- Insulates the wires in one stator slot from the iron; the winding runs on chopped 310 V DC.
- Datum: motor axis. The stack is 95 mm long.
- Slot: between two poles 7 mm wide and 30 degrees apart; flat floor 47.3 mm from the axis; backs of the pole shoes at 37.8 mm; inner corners R0.6.
- The shoes reach 5.1 mm to each side of one pole's middle line and 7.0 mm on the next.
- Coils: 1.0 mm wire, the outermost layer centred 8.5 mm from the pole's middle line. They are wound in place, so the mouth must be open until then; a wedge closes it afterwards.
- Moulded insulators sit on the pole ends, between neighbouring liners.
- 120,000 a year.

The wall has to insulate without eating copper space, and must open for winding. Polyester film of 0.2 mm does both. It is cut on a steel-rule die and folded hot to the slot's floor and flanks, with R0.6 corners.

At 100 mm the liner stands 2.5 mm out of each end of the stack. There the wire turns over the pole, and this cuff is the surface path to the iron.

Two lips fold over the finished coils, 6.3 mm from each pole flank. From the outermost wire the path runs 1.33 mm to the lip's edge, 0.2 mm round it and 2.83 mm back to the wider shoe, 4.4 mm in all. Longer lips would meet: the two edges are only about 0.6 mm apart in the middle of the slot.

CAD program (CadQuery, mm):

```python
"""Slot liner. The origin is the middle of the slot's floor, 47.3 from the motor axis, at one end of the liner; x points away from the axis and z runs along it."""

import math
import cadquery as cq

STACK_L = 95  # ground to +-0.05 over the welded stack
POLES, POLE_W = 12, 7
SHOE_X, SLOT_FLOOR, SLOT_R = 37.8, 47.3, 0.6  # back of the pole shoes and floor of the slots, from the axis
LINER_T, LINER_LIP = 0.2, 6.3  # the lips fold over the finished coils, for 4.4 of creepage from wire to shoe
CUFF = 2.5  # the liners stand out of the stack by the creepage distance
LINER_L = STACK_L + 2 * CUFF
HALF_SLOT = math.radians(180 / POLES)


def liner_corners(inset=0):
    """Corners of the liner's outer face, or of a face inset from it, in a slot that lies on +x."""
    sin, cos = math.sin(HALF_SLOT), math.cos(HALF_SLOT)
    shoe, side = SHOE_X + inset, POLE_W / 2 + inset
    pole_root = (SLOT_FLOOR - inset - side * sin) / cos
    one = [
        (x * cos + y * sin - SLOT_FLOOR, y * cos - x * sin)
        for x, y in ((shoe, POLE_W / 2 + LINER_LIP), (shoe, side), (pole_root, side))
    ]
    return one + [(x, -y) for x, y in reversed(one)]


liner = (
    cq.Workplane("XY")
    .polyline(liner_corners() + liner_corners(LINER_T)[::-1])
    .close()
    .extrude(LINER_L)
)

# inner bends first, so that the outer ones never break through the wall
for inset in (LINER_T, 0):
    for x, y in liner_corners(inset)[1:-1]:
        liner = liner.edges(cq.selectors.NearestToPointSelector((x, y, LINER_L / 2))).fillet(SLOT_R - inset)

result = liner
```
